Pneumatic valves in a row, at 14 mm pitch, need fronts that shut in their air and carry their hand controls, 160,000 a year in oil mist. With x from the fittings' end and y from the centreline, each rests on metal to x 41 and covers a plastic pilot valve to x 58; it meets M2.5 screws at (8.9,-4) and (38.5,4), a 4 mm tie bolt crossing 6 mm up at x 4.3, a 2 mm peg at (55.7,0), a piston in an 11 mm bore at (22,0.2) that stops 2 mm up, and gasket beads 2.5 mm high round 232 mm² of ducts at 8 bar. A 2 mm pin with a 2x1 O-ring rises at (49.8,2) into a slider 6.9 mm long, which a finger pushes 3.6 mm from x 54.4; slider and a 10.2 mm pad at x 28.9 clip on by barbs 7 mm apart.

Rails, bays, ducts and bores all belong on one small piece, so it is injection-moulded. Glass-filled PA6 is chosen for its stiffness, because air lifts the cover with 232 x 0.8 = 186 N against only two screws.

It is 13.8 mm wide at a pitch of 14 mm, so covers never hold the valves apart. The gasket's recess is 2 mm deep, which squeezes the beads by 20%, and its floor stops the piston. Beyond x 41 the underside is relieved by 0.3 mm. There the cover presses on the pilot valve only through the gasket, even if that valve stands slightly high.

The slider's bay is 10.5 mm long: 6.9 mm of slider and 3.6 mm of travel. The rail is 7.8 mm wide over a 6.8 mm neck, and the barbs catch under this step.

Pockets from both sides leave a 1.6 mm web and a 1.9 mm floor over the recess, so thick sections do not sink. The tie bolt passes through a slot 4.3 mm high, which is open at the end.

The model, in CadQuery:

```python
"""Front cover."""

import math
import cadquery as cq

PITCH = 14
CROWN = 1.2
DEPTH = 88  # of the end plates that hold the row of valves; their flat fronts are level with the covers' side edges
TIE_X, TIE_IN = 4.3, 5
TIE_SLOT = 4.3
LEAD_IN, LEAD_ANGLE = 0.25, 30  # at the mouth of each bore that a seal enters
LEAD_L = LEAD_IN / math.tan(math.radians(LEAD_ANGLE))
M25_CLEAR = 2.7
BODY_TOP = 77
NOTCH = 41
SPOOL = (22, 0.2)
PISTON_BORE = 11
COVER_W, COVER_L, COVER_T = 13.8, 58, DEPTH - BODY_TOP
COVER_SCREWS, HEAD_BORE, HEAD_SEAT = [(8.9, -4), (38.5, 4)], 5.3, 9.4
HEAD_OPENING = 2.4
SLIT_Y, SLIT_W, SLIT_L = 0.6, 1, 11.7
PAD_BAY, SLIDER_BAY, BAY_FLOOR = (23.7, 34.1), (43.9, 54.4), 7.6
RAIL_W, RAIL_RIB, RAIL_BED, RAIL_TOP = 7.8, 0.8, 9.1, 10.5
RAIL_NECK = 6.8
RAIL_LIP = 8.5
COVER_WEB = 1.6
COVER_POCKETS = {-1: [(12, 21.7, 8.4), (23.2, 33.7, 6), (35.4, 42, 8.2), (43.6, 56.3, 6)],
                 1: [(8.2, 21.7, 8.4), (23.2, 35.4, 6), (41.6, 46.6, 6), (52.8, 56.3, 6)]}  # x from, x to, roof
COVER_FLOOR, COVER_RELIEF = 3.9, 0.3  # under the pockets; over the pilot valve, which only the gasket presses on
PEG, PEG_D, PEG_H = (55.7, 0), 2, 1.8  # lines the pilot valve up with the cover
COVER_BEAD = (0.9, 2.5)
COVER_ROOM = 2
COVER_PLAY = 0.2
DUCT_Y = (-3.5, -1.1, 1.3)
DUCT_R = 0.8
PARTITION = [(43.4, DUCT_Y[1]), (45.4, 0.9), (47.7, 0.9), (48.9, -0.3)]  # the beads' middle lines
FEED_DUCT = [(34.7, DUCT_Y[0]), (34.7, DUCT_Y[1]), *PARTITION, (48.9, -1.5), (46.9, DUCT_Y[0])]
PISTON_DUCT = [(SPOOL[0], DUCT_Y[1]), *PARTITION, (52.1, -0.3), (52.1, 4.3), (45.4, 4.3), (42.4, DUCT_Y[2]), (SPOOL[0], DUCT_Y[2])]
PIN = (49.8, 2)
PIN_BORE = 3.6
PIN_BORE_TOP = 6.8
PIN_HOLE = 2.2
SIDE_DRAFT = 0.5


def rectangles(spans, radius):
    sketch = cq.Sketch()
    for x0, x1, y0, y1 in spans:
        sketch = sketch.push([((x0 + x1) / 2, (y0 + y1) / 2)]).rect(x1 - x0, y1 - y0).reset()
    return sketch.vertices().fillet(radius).reset()


def holes(places, d, depth):
    """Bores from the back of the cover."""
    return cq.Workplane("XY").pushPoints(places).circle(d / 2).extrude(depth)


def ducts():
    """From the feed to the pilot's nozzle, and from the pilot's chamber to the piston."""
    feed = cq.Workplane("XY").polyline(FEED_DUCT).close().extrude(COVER_ROOM)
    piston = cq.Workplane("XY").polyline(PISTON_DUCT).close().extrude(COVER_ROOM)
    return feed.union(piston).union(holes([SPOOL], PISTON_BORE + 2 * LEAD_IN + COVER_BEAD[0], COVER_ROOM))


# the crowned section, with ends that draft away from the middle
end = COVER_W / 2 * math.tan(math.radians(SIDE_DRAFT))
plan = (
    cq.Workplane("XY")
    .polyline([(0, 0), (end, -COVER_W / 2), (COVER_L - end, -COVER_W / 2),
               (COVER_L, 0), (COVER_L - end, COVER_W / 2), (end, COVER_W / 2)])
    .close()
    .extrude(2 * COVER_T)
)
cover = (
    cq.Workplane("YZ", origin=(-1, 0, 0))
    .moveTo(-PITCH / 2, 0)
    .lineTo(PITCH / 2, 0)
    .lineTo(PITCH / 2, COVER_T)
    .threePointArc((0, COVER_T + CROWN), (-PITCH / 2, COVER_T))
    .close()
    .extrude(COVER_L + 2)
    .intersect(plan)
)

# bays and tie slot, which widen toward both sides
for bay in (PAD_BAY, SLIDER_BAY):
    cover = cover.cut(
        cq.Workplane("XZ")
        .placeSketch(rectangles([(*bay, BAY_FLOOR, 2 * COVER_T)], 0.1))
        .extrude(PITCH, both=True, taper=-SIDE_DRAFT)
    )
cover = cover.cut(
    cq.Workplane("XZ")
    .center(0, COVER_T - TIE_IN)
    .slot2D(2 * TIE_X + TIE_SLOT, TIE_SLOT)
    .extrude(PITCH, both=True, taper=-SIDE_DRAFT)
)

# rail
half = [(0, BAY_FLOOR - 1), (RAIL_NECK / 2, BAY_FLOOR - 1), (RAIL_NECK / 2, RAIL_LIP), (RAIL_W / 2, RAIL_LIP), (RAIL_W / 2, RAIL_TOP - 0.5),
        (RAIL_W / 2 - 0.3, RAIL_TOP), (RAIL_W / 2 - RAIL_RIB, RAIL_TOP), (RAIL_W / 2 - RAIL_RIB, RAIL_BED), (0, RAIL_BED)]
rail = (
    cq.Workplane("YZ", origin=(PAD_BAY[0] - 1, 0, 0))
    .polyline(half + [(-y, z) for y, z in reversed(half[1:-1])])
    .close()
    .extrude(SLIDER_BAY[1] - PAD_BAY[0] + 2)
)
cover = cover.union(rail)

# pockets
for way, spans in COVER_POCKETS.items():
    cover = cover.cut(
        cq.Workplane("XZ", origin=(0, way * COVER_W / 2, 0))
        .placeSketch(rectangles([(x0, x1, COVER_FLOOR, roof) for x0, x1, roof in spans], 0.8))
        .extrude(way * (COVER_W - COVER_WEB) / 2, taper=1)
    )

# screws
cover = cover.cut(holes(COVER_SCREWS, M25_CLEAR, COVER_T))
front = cq.Workplane("XY", origin=(0, 0, COVER_T + CROWN))
for x, y in COVER_SCREWS:
    cover = cover.cut(front.moveTo(x, y).circle(HEAD_BORE / 2).extrude(HEAD_SEAT - COVER_T - CROWN, combine=False, taper=1))
    cover = cover.cut(
        cq.Workplane("XY", origin=(x, math.copysign(COVER_W / 2, y), HEAD_SEAT))
        .box(HEAD_OPENING, HEAD_OPENING, COVER_T, centered=(True, True, False))  # the counterbore opens to the side
    )

# slit
cover = cover.cut(
    front.placeSketch(rectangles([(-1, SLIT_L, SLIT_Y - SLIT_W / 2, SLIT_Y + SLIT_W / 2)], 0.2))
    .extrude(HEAD_SEAT - COVER_T - CROWN, combine=False, taper=0.5)
)

# pin and peg
cover = (
    cover.cut(holes([PIN], PIN_BORE, PIN_BORE_TOP))
    .cut(holes([PIN], PIN_HOLE, RAIL_BED))
    .cut(holes([PEG], PEG_D + 0.2, PEG_H + 0.4))
)

# room for the gasket
cover = cover.cut(
    cq.Workplane("XY", origin=(NOTCH, 0, 0)).box(COVER_L, PITCH, COVER_RELIEF, centered=(False, True, False))
)
recess = (
    ducts()
    .edges("|Z")
    .fillet(DUCT_R)
    .faces("<Z")
    .wires()
    .toPending()
    .offset2D(COVER_BEAD[0] / 2 + COVER_PLAY)
    .extrude(COVER_ROOM, combine=False)
)
cover = cover.cut(recess)
# beside the piston the recess runs out, where its wall would be a feather edge
cover = cover.cut(
    cq.Workplane("XY", origin=(SPOOL[0], 0, 0)).box(0.75 * PISTON_BORE, PITCH, COVER_ROOM, centered=(True, True, False))
)
cover = cover.cut(
    cq.Workplane("XY", origin=(*PIN, COVER_ROOM)).circle(PIN_BORE / 2 + LEAD_IN).extrude(LEAD_L, taper=LEAD_ANGLE)
)

result = cover
```
